- Takes 180 W out of a stirred laboratory bath at 20 °C by boiling R134a inside it.
- Datum: where the inlet's axis meets the tank's inner floor. The outlet leaves through the floor 20 mm in front. Both pass bushes of 8.1 mm bore and open downward 17 mm below the datum. There each takes a 6.35 mm end, 6 mm deep.
- The side walls are 66 mm to the left and right. The bath is about 146 mm deep when filled.
- A flask is lowered straight down from 36 mm in front of the datum onward; nothing may stand in its way.
- Sensors stand 12 mm behind the datum. Above 101 mm height, a float comes to 2 mm behind it.
- The liquid is water, glycol mix or silicone oil at −10 to 150 °C.
- Inside pressure: up to 10 bar.
- Needed: 2,000 a year.

The cold surface has to fit into a strip between sensors and flask, and a joint in the bath could leak refrigerant into it. So it is one stainless tube, 8 × 0.8 mm, bent into an oval coil.

- **Surface:** 1.36 m of tube in the liquid gives 342 cm², or 180 / 342 = 0.53 W/cm².
- **Shape:** the coil is 104 mm wide and ends 35.4 mm in front of the datum, just short of the flask's path. A pitch of 12 mm leaves 4 mm between turns for the stirred liquid.
- **Way out:** the last half turn climbs steeply and ends over the coil's middle. From there the tube drops inside the turns to the outlet. The top run thus also lies well in front of the float.
- **Height:** the top is 106 mm above the floor, under the filled level.
- **Bends:** the radius is 16 mm, two diameters.
- **Ends:** both are sized to 6.5 mm over 6 mm, so the 6.35 mm ends braze in without sleeves.

The model, in OpenSCAD:

```openscad
// Evaporator. The brief's datum lies at [0, -2, 189]; +y points to the front and +z up.

$fn = 96;
eps = 0.01;

BIG_TUBE = 8;
TUBE_WALL = 0.8;
// the big tube's ends are sized to take the small one, with a gap for the braze
SOCKET_D = 6.5;
LAP = 6;
// the whole coil stays behind the flask's path
COIL_IN = -2;
COIL_OUT = 18;
COIL_Z = 206;
COIL_HALF = 48;
COIL_R = 16;
TAIL_Z = 172;

// Corners of an oval coil that rises at each half turn.
function coil(origin, half, r, rise, bends) =
    let (width = sqrt(4 * r * r - rise * rise))
    [for (k = [0 : bends - 1], j = [0, 1])
        origin + [half * (k % 2 == 0 ? 1 : -1), width * ((k + j) % 2), rise * (k + j)]];

TURNS = coil([0, COIL_IN, COIL_Z], COIL_HALF, COIL_R, 6, 11);
COIL = [for (i = [0 : len(TURNS) - 2]) TURNS[i]];
// a steep last half turn ends over the coil's middle
COIL_TOP = COIL[len(COIL) - 1][2] + sqrt(4 * pow(COIL_R, 2) - pow(COIL_OUT - COIL_IN, 2));
EVAPORATOR = [
    [0, COIL_IN, TAIL_Z],
    [0, COIL_IN, COIL_Z],
    each COIL,
    [COIL_HALF, COIL_OUT, COIL_TOP],
    [0, COIL_OUT, COIL_TOP],
    [0, COIL_OUT, TAIL_Z]
];

function unit(v) = v / norm(v);

// Points and directions along the bend at corner b.
function bend(a, b, c, r) =
    let (
        u = unit(b - a),
        v = unit(c - b),
        turn = acos(u * v),
        back = r * tan(turn / 2),
        w = unit(v - (u * v) * u),
        steps = max(1, round($fn * turn / 360))
    )
    [for (i = [0 : steps])
        let (t = turn * i / steps)
        [b - u * back + r * sin(t) * u + r * (1 - cos(t)) * w, cos(t) * u + sin(t) * w]];

// Straights through the corners, joined by bends.
function route(corners, r) =
    let (
        last = len(corners) - 1,
        path = [
            [corners[0], unit(corners[1] - corners[0])],
            for (i = [1 : last - 1]) each bend(corners[i - 1], corners[i], corners[i + 1], r),
            [corners[last], unit(corners[last] - corners[last - 1])]
        ]
    )
    // bends that meet share one point
    [for (i = [0 : len(path) - 1])
        if (i == 0 || norm(path[i][0] - path[max(0, i - 1)][0]) > 0.001) path[i]];

// Turns n, square to direction t, along with t to direction s.
function carry(n, t, s) = n - (n * s) / (1 + t * s) * (t + s);

// A round rod along a path that starts upwards.
module rod(path, d) {
    count = len(path);
    sides = $fn;
    normals = [for (i = 0, n = [1, 0, 0];
                    i < count;
                    i = i + 1, n = i < count ? carry(n, path[i - 1][1], path[i][1]) : n) n];
    points = [for (i = [0 : count - 1])
        let (x = normals[i], y = cross(path[i][1], x))
        for (j = [0 : sides - 1])
            let (a = 360 * j / sides)
            path[i][0] + d / 2 * (cos(a) * x + sin(a) * y)];
    skin = [for (i = [0 : count - 2], j = [0 : sides - 1])
        let (
            p = i * sides + j,
            q = i * sides + (j + 1) % sides
        )
        each [[p, p + sides, q + sides], [p, q + sides, q]]];
    polyhedron(
        points = points,
        faces = [
            [for (j = [0 : sides - 1]) j],
            each skin,
            [for (j = [sides - 1 : -1 : 0]) (count - 1) * sides + j]
        ],
        convexity = 20
    );
}

// A big tube with a socket in each end; both ends open downwards.
module socketed(corners, r, d, wall) {
    path = route(corners, r);
    difference() {
        rod(path, d);
        rod(path, d - 2 * wall);
        for (end = [corners[0], corners[len(corners) - 1]])
            translate(end - [0, 0, eps])
                cylinder(d = SOCKET_D, h = LAP + eps);
    }
}

socketed(EVAPORATOR, COIL_R, BIG_TUBE, TUBE_WALL);
```
